- One of four catches on a cabinet's door post. A tongue on the door's lock rod drops behind it, and it must draw the door onto its gasket.
- Datum: mounting face, midway between two M6 screws at z ±14; seen from the front, x points right, y into the cabinet and z up.
- Tongue: 2.66 thick, 12 high, reaching from x −6 to −17. Locked, it spans z ±6 with its door-side face at y −32.7. Unlocked, it stands 17.7 higher.
- The door meets the gasket 1.9 before it is home.
- A rod guide 20 across stands on the door at x 2, z 8.8. The door's skin is at y −47.5.
- Load: the gasket's 400 N, taken as 100 N a keeper. It must not be able to push the rods open.
- Greased yearly; dust and splashes reach it.
- 1,200 a year.

Pulling the door in and then holding it are two jobs, so the catch has two faces. A ramp draws the tongue in by 4 over a drop of 10; the gasket needs only 1.9, which leaves room for a door that stands off. Below it the face runs parallel to the rod's travel, and the last 6 of the drop lie on it. There the gasket's push has no part that lifts the rod.

The keeper is an angle of 2.66 steel, laser cut with one bend and zinc plated, so no thick paint wears off the ramp.

- **Hook:** it ends 1.5 below the raised tongue, so the door swings free.
- **Slot:** 7 wide, and its floor is 2 below the locked tongue.
- **Leg:** at x −14 to −11.3 it meets the tongue and clears the guide by 3.3.
- **Foot:** 100 N acts 12.7 from the screws. Across their holes that gives 1270 / (36.8 × 2.66² / 6) = 29 MPa.

The model, in CadQuery:

```python
"""Keeper."""

import math
import cadquery as cq

DEPTH = 600
FRONT = -DEPTH / 2
SKIN_T = 1.52
HEAVY_T = 2.66
CLEAR = {4: 4.5, 5: 5.5, 6: 6.6, 12: 14}
COAT = 0.07  # powder, on each face


def row(count, pitch, middle=0):
    return [middle + (k - (count - 1) / 2) * pitch for k in range(count)]


def along_y(places):
    return [(0, y) for y in places]


PANEL_GAP = 4
FRAME_Y = DEPTH / 2 - SKIN_T - PANEL_GAP
RECESS_D = 44
RECESS_Y = FRAME_Y - RECESS_D
LEAF_H = 50
LEAF_SCREW_Z = row(2, 28)
KEEPER_X, KEEPER_HOOK_X, KEEPER_FOOT, SHIM_T = -460, -474, 10, 0.46
HANDLE_TURN = 90
CASE_T = 6
MODULE = 1.25
TEETH = 18
GEAR_T = 8
WAVE_GAP = 0.7
PITCH_R = MODULE * TEETH / 2
GEAR_IN = CASE_T + WAVE_GAP + 2 * COAT
ROD_IN = GEAR_IN + GEAR_T
ROD_LIFT = math.radians(HANDLE_TURN) * PITCH_R
TONGUE_H = 12


def make_keeper():  # its ramp draws the door onto the gasket; origin between its screws
    hook, skin = KEEPER_HOOK_X - KEEPER_X, FRONT + SKIN_T + RECESS_Y + SHIM_T
    catch, top = skin + ROD_IN, ROD_LIFT - TONGUE_H / 2 - 1.5

    # folded sheet
    section = [
        (KEEPER_FOOT, 0),
        (hook, 0),
        (hook, skin + 2),
        (hook + HEAVY_T, skin + 2),
        (hook + HEAVY_T, -HEAVY_T),
        (KEEPER_FOOT, -HEAVY_T),
    ]
    keeper = (
        cq.Workplane("XY")
        .polyline(section)
        .close()
        .extrude(LEAF_H / 2, both=True)
        .edges(cq.selectors.NearestToPointSelector((hook + HEAVY_T, -HEAVY_T, 0)))
        .fillet(HEAVY_T)
        .edges("|Z and <X and >Y")
        .fillet(2 * HEAVY_T)
    )

    mouth = [
        (skin, top),
        (catch - 4, top),
        (catch, 0),
        (catch, -TONGUE_H / 2 - 2),
        (catch + 7, -TONGUE_H / 2 - 2),
        (catch + 7, LEAF_H),
        (skin, LEAF_H),
    ]
    mouth_sketch = cq.Sketch().polygon([*mouth, mouth[0]]).vertices().fillet(1.5)
    mouth_cut = cq.Workplane("YZ", origin=(hook, 0, 0)).placeSketch(mouth_sketch).extrude(HEAVY_T)

    screws = (
        cq.Workplane("XZ")
        .pushPoints(along_y(LEAF_SCREW_Z))
        .circle(CLEAR[6] / 2)
        .extrude(HEAVY_T)
    )
    return keeper.cut(mouth_cut).cut(screws)


result = make_keeper()
```
